Behind each row of a planter, an arm with two soil-pressing wheels swings through 26 degrees on a pivot in the housing plate. This part holds the pivot's bush, a bought flanged bronze one: 16 mm bore, 20 outside, 36 long under its flange. The plate is 4.76 mm thick, of weldable structural steel, and the bush's flange must sit at its outer face. The wheels push up with as much as 140 N, centred 157 mm inboard of that face, and a spring pulls the arm up with as much as 310 N, 26 mm outboard of it. Inboard of the plate there is free space. The pivot works in mud, and 80 are needed a year.

Wheels and spring both push up, one on each side of the bush, so they add up to 450 N but partly cancel in tilt. About the bush's middle, 18 mm inside the plate's face, 140 N x 139 mm less 310 N x 44 mm leaves 5.8 N m. Over a 36 mm bush the harder pressed end takes about 0.5 kN. In the bare 4.76 mm plate it would be over 4 kN.

So the boss is as long as the bush, 36 mm, and stands inward from the plate's outer face. It is turned from S235 bar, which welds to the plate. The outside is 28 mm, which leaves a 4 mm wall round the 20 mm bore.

The bore is reamed for the press fit after the boss is welded in, because the weld's heat pulls so thin a wall out of round. A 0.5 mm chamfer at the outer end starts the bush straight. The plain cylinder is quick to turn and drops into a round hole in the plate.

CAD program (CadQuery, mm):

```python
"""Press boss. z runs outward from its inner end; the plate's outer face is at z = 36."""

import cadquery as cq

LEAD_IN = 0.5
PRESS_BOSS_D = 28
PRESS_BOSS_W = 36
PRESS_BUSH_D = 20

result = (
    cq.Workplane("XY")
    .circle(PRESS_BOSS_D / 2)
    .circle(PRESS_BUSH_D / 2)
    .extrude(PRESS_BOSS_W)
    .faces(">Z")
    .edges("%CIRCLE")
    .edges(cq.selectors.RadiusNthSelector(0))
    .chamfer(LEAD_IN)
)
```
